We need the frame of a hand-held locking clamp, 20,000 a year. It is also the upper grip. Datum: the jaw's pivot axis; x runs to the rear, y towards the clamped work's far side.

- Jaw: 7.6 mm thick, on a 5.9 mm rivet at (0, 0), pulling with up to 5.1 kN.
- Bar: 25 × 8 mm, along y, centred on x = -18, from y = -2 up. It brings 121 N·m. A 5 mm countersunk pin, head 6.5 mm, crosses it at (-18, 10.5).
- Toggle link: 7.5 mm thick, entering from below. Its round heel, radius 6.45 mm, slides along y = 5 from x = 107 to 136 and pushes up with 1.6 kN. A 5 mm rivet through the heel, with 8.75 mm heads and 13.5 mm over both, has to keep it in its guide.
- Threaded sleeve: 12 mm outside, on y = 5, from x = 149 to 165, brazed in. Its front 4 mm widen in a cone to 14 mm. It takes 4.2 kN rearwards.
- Return spring: hooks on at (73, 8), about 40 N.

Stay below y = 35 and behind x = -36. Expect damp, spatter and sliding wear.

One pressing can be cheeks, guide and grip, so I use 2 mm 16MnCr5 sheet: blanked, pressed to a U, pierced, then rolled shut at the rear.

The cheeks stand 8 mm apart, which fits the bar without a gap and leaves the jaw 0.2 mm a side. The back is notched for the bar. The pin alone would load the back with about 11 kN, so the bar is brazed in; the countersunk pin only draws the cheeks onto it.

The grip is a 19 mm tube with a 15 mm bore. The heel's corners lie √(6.45² + 3.75²) = 7.46 mm from its centre, so they just run in that bore. An 8 mm slot guides the link, and its lips catch the heads of the heel's rivet. The tail necks to 16 mm and closes to a seam round the sleeve, and the neck's cone helps to hold it.

The spring's hook is a 2.8 mm tongue, punched free in the back and curled inwards, so it needs no extra piece. The sliding surfaces call for a hard skin: the handle is carbonitrided 0.2 mm deep, then nickel-plated.

The model, in CadQuery:

```python
"""Fixed handle."""

import math
import cadquery as cq

JAW_PIVOT = (0, 0)
SCREW_Y = 5
BAR_PIN = 5
PIVOT = 6
HOLE_PLAY = 0.1
BAR_W = 25
BAR_T = 8
BAR_X = -18
BAR_PIN_AT, BAR_PIN_HEAD = (BAR_X, 10.5), 6.5  # a flush rivet, which draws the cheeks onto the bar for the braze
SHEET = 2
CHANNEL_W = BAR_T + 2 * SHEET
CHEEK_R, GRIP_R, TAIL_R, TAIL_END = CHANNEL_W / 2, 9.5, 8, 165  # the tail has room for a sleeve in its full wall
BACK_Y = SCREW_Y + GRIP_R
CHEEK_L, CHEEK_RISE = 56, 7.5  # the straight front: length, degrees
WAIST_ROWS = [(20, 18.5, CHEEK_R), (33, 16.8, 6.4), (46, 15.5, 7.5), (59, 14.8, 8.7), (72, BACK_Y, 9.4), (86, BACK_Y, GRIP_R)]
LIP_Y, LINK_SLOT, SEAM = -3, 8, 0.1
NECK_X, NECK_L = 153, 6
GRIP_ROWS = [(96, GRIP_R, LINK_SLOT), (NECK_X - NECK_L, GRIP_R, LINK_SLOT), (NECK_X, TAIL_R, SEAM), (TAIL_END, TAIL_R, SEAM)]
CHEEK_OUTLINE = [(-33.5, 21.5, 3), (-33.5, -22.5, 26), (62, LIP_Y, 150), (90, LIP_Y, 0), (90, 21.5, 0)]
ANCHOR_X = 74.5
ANCHOR_L = 11
ANCHOR_W = 2.8
ANCHOR_CUT = 2.5
ANCHOR_ROOT, ANCHOR_R = (ANCHOR_X, BACK_Y - 1.3), 2 * SHEET  # its centre line is curled inward in one arc
DEEP = 50  # beyond any wall or lip


def prism(corners):
    """A block across the tool with this outline, each corner with its radius."""
    block = (
        cq.Workplane("XY", origin=(0, 0, -DEEP))
        .polyline([c[:2] for c in corners])
        .close()
        .extrude(2 * DEEP)
    )
    for x, y, r in corners:
        if r:
            block = block.edges(cq.selectors.NearestToPointSelector((x, y, 0))).fillet(r)
    return block


def through(at, d):
    """A hole across the tool."""
    return cq.Workplane("XY", origin=(*at, -DEEP / 2)).circle(d / 2).extrude(DEEP)


def channel(x, back, r, leg=DEEP, slot=0):
    """The fixed handle's section at x: a round back with straight legs, or with lips curled in to a slot."""
    y, inner = back - r, r - SHEET

    def lip(a, side, share=1):
        turn = share * math.acos(slot / 2 / a)
        return (y - a * math.sin(turn), side * a * math.cos(turn))

    section = cq.Workplane("YZ", origin=(x, 0, 0)).moveTo(y, r).threePointArc((y + r, 0), (y, -r))
    if slot:
        section = (
            section.threePointArc(lip(r, -1, 0.5), lip(r, -1))
            .lineTo(*lip(inner, -1))
            .threePointArc(lip(inner, -1, 0.5), (y, -inner))
            .threePointArc((y + inner, 0), (y, inner))
            .threePointArc(lip(inner, 1, 0.5), lip(inner, 1))
            .lineTo(*lip(r, 1))
            .threePointArc(lip(r, 1, 0.5), (y, r))
        )
    else:
        section = (
            section.lineTo(y - leg, -r)
            .lineTo(y - leg, -inner)
            .lineTo(y, -inner)
            .threePointArc((y + inner, 0), (y, inner))
            .lineTo(y - leg, inner)
            .lineTo(y - leg, r)
        )
    return section.close().val()


def handle_front():
    """The fixed handle's cheeks and waist."""
    waist = cq.Solid.makeLoft([channel(*row) for row in WAIST_ROWS])
    cheeks = cq.Solid.extrudeLinear(
        cq.Face.makeFromWires(channel(*WAIST_ROWS[0])),
        cq.Vector(-1, math.tan(math.radians(CHEEK_RISE)), 0) * CHEEK_L,
    )
    # notch for the bar
    notch = cq.Workplane("XY", origin=(BAR_X + BAR_W / 2 - DEEP, 0, 0)).box(
        DEEP, DEEP, BAR_T, centered=(False, True, True)
    )
    front = (
        cq.Workplane(obj=waist)
        .union(cq.Workplane(obj=cheeks))
        .intersect(prism(CHEEK_OUTLINE))
        .cut(notch)
        .cut(through(JAW_PIVOT, PIVOT + HOLE_PLAY))
    )
    for side in (1, -1):
        cheek = cq.Plane((*BAR_PIN_AT, side * CHANNEL_W / 2), (1, 0, 0), (0, 0, side))
        front = (
            front.copyWorkplane(cq.Workplane(cheek))
            .pushPoints([(0, 0)])
            .cskHole(BAR_PIN + HOLE_PLAY, BAR_PIN_HEAD, 90, depth=2 * SHEET)
        )
    return front


# grip, neck and tail
grip = (
    cq.Workplane("XY", origin=(0, SCREW_Y, 0))
    .polyline([(x, -r) for x, r, _ in GRIP_ROWS] + [(x, SHEET - r) for x, r, _ in GRIP_ROWS[::-1]])
    .close()
    .revolve(360, (0, 0, 0), (1, 0, 0))
)

# the slot guides the link, and closes to a seam
link_slot = (
    cq.Workplane("XZ", origin=(0, SCREW_Y, 0))
    .polyline([(x, -slot / 2) for x, _, slot in GRIP_ROWS] + [(x, slot / 2) for x, _, slot in GRIP_ROWS[::-1]])
    .close()
    .extrude(DEEP)
)

lips = cq.Solid.makeLoft(
    [channel(*WAIST_ROWS[-1], leg=SCREW_Y - LIP_Y), channel(GRIP_ROWS[0][0], BACK_Y, GRIP_R, slot=LINK_SLOT)]
)

# the hook and the window that it leaves
window = cq.Workplane("XY", origin=(ANCHOR_X - ANCHOR_L - ANCHOR_CUT, BACK_Y, 0)).box(
    ANCHOR_L + ANCHOR_CUT, 4 * SHEET, ANCHOR_W + 2 * ANCHOR_CUT, centered=(False, True, True)
)


def curl(r, share):
    """A point on the hook's arc of radius r, at this share of its length."""
    turn = share * ANCHOR_L / ANCHOR_R
    return (ANCHOR_ROOT[0] - r * math.sin(turn), ANCHOR_ROOT[1] - ANCHOR_R + r * math.cos(turn))


outer, inner = ANCHOR_R + SHEET / 2, ANCHOR_R - SHEET / 2
hook = (
    cq.Workplane("XY", origin=(0, 0, -ANCHOR_W / 2))
    .moveTo(ANCHOR_ROOT[0] + 1.5, ANCHOR_ROOT[1] + SHEET / 2)
    .lineTo(*curl(outer, 0))
    .threePointArc(curl(outer, 0.5), curl(outer, 1))
    .lineTo(*curl(inner, 1))
    .threePointArc(curl(inner, 0.5), curl(inner, 0))
    .lineTo(ANCHOR_ROOT[0] + 1.5, ANCHOR_ROOT[1] - SHEET / 2)
    .close()
    .extrude(ANCHOR_W)
)

result = (
    grip.cut(link_slot)
    .union(cq.Workplane(obj=lips))
    .union(handle_front())
    .cut(window)
    .union(hook)
)
```
